The fitter reaches a lathe chuck's draw bolt through a hole in its front cover, and this part closes that hole against chips and coolant. From the cover's front face, the hole is 60.5 mm across for 5 mm, then threaded M52 x 1.5 to a depth of 17.8 mm, and a moving plunger comes up to 19 mm deep behind it. Nothing may stand proud of the face, it must come out with an ordinary hexagon key, and 300 are needed a year.

There is no working load, so plain C45 is enough; nickel plating protects it from coolant. It is turned from bar.

A 60 mm head, 5 mm thick, fills the mouth flush with 0.25 mm to spare all round, and its underside seats on the shoulder. The body ends 16 mm deep, which keeps 3 mm from the plunger at its foremost point.

Behind the head a relief 3 mm wide and 49.6 mm across lets the threading tool run out, so the head can seat fully. That leaves 8 mm of thread, including a 1 mm lead-in chamfer.

The 8 mm hexagon is broached 7 mm deep. Its pilot hole goes to 9 mm, so the chips have somewhere to go. The hole stays blind, with over 5 mm of metal behind it, so the plug still seals.

CAD program (build123d, mm):

```python
"""Plug."""

from math import radians, tan
from build123d import *

BREAK = 0.5
PLUG_D = 60
PLUG_HEAD = 5
KEY_AF = 8
KEY_DEPTH = 7
KEY_PILOT_DEPTH = 9
PLUG_THREAD = 52
PLUG_L = 16
PLUG_RELIEF_D = 49.6
PLUG_RELIEF_W = 3


def turned(outline):
    """Revolves an outline of (radius, z) about z."""
    with BuildPart() as piece:
        with BuildSketch(Plane.XZ):
            Polygon(*outline, align=None)
        revolve(axis=Axis.Z)
    return piece.part


def drilled(d, depth):
    """A blind hole with its drill point."""
    return turned([(0, 0), (0, -depth - d / 2 * tan(radians(20))), (d / 2, -depth), (d / 2, 0)])


def hexagon(af, z0, z1):
    with BuildPart() as prism:
        with BuildSketch(Plane.XY.offset(z0)):
            RegularPolygon(af / 2, 6, major_radius=False)
        extrude(amount=z1 - z0)
    return prism.part


head, thread, relief, start = PLUG_D / 2, PLUG_THREAD / 2, PLUG_RELIEF_D / 2, -PLUG_HEAD - PLUG_RELIEF_W
with BuildPart() as plug:
    add(turned([(0, 0), (0, -PLUG_L), (thread - 1, -PLUG_L), (thread, 1 - PLUG_L), (thread, start), (relief, start),
                (relief, -PLUG_HEAD), (head, -PLUG_HEAD), (head, -BREAK), (head - BREAK, 0)]))
    add(drilled(KEY_AF, KEY_PILOT_DEPTH), mode=Mode.SUBTRACT)
    add(hexagon(KEY_AF, 0, -KEY_DEPTH), mode=Mode.SUBTRACT)

result = plug.part
```
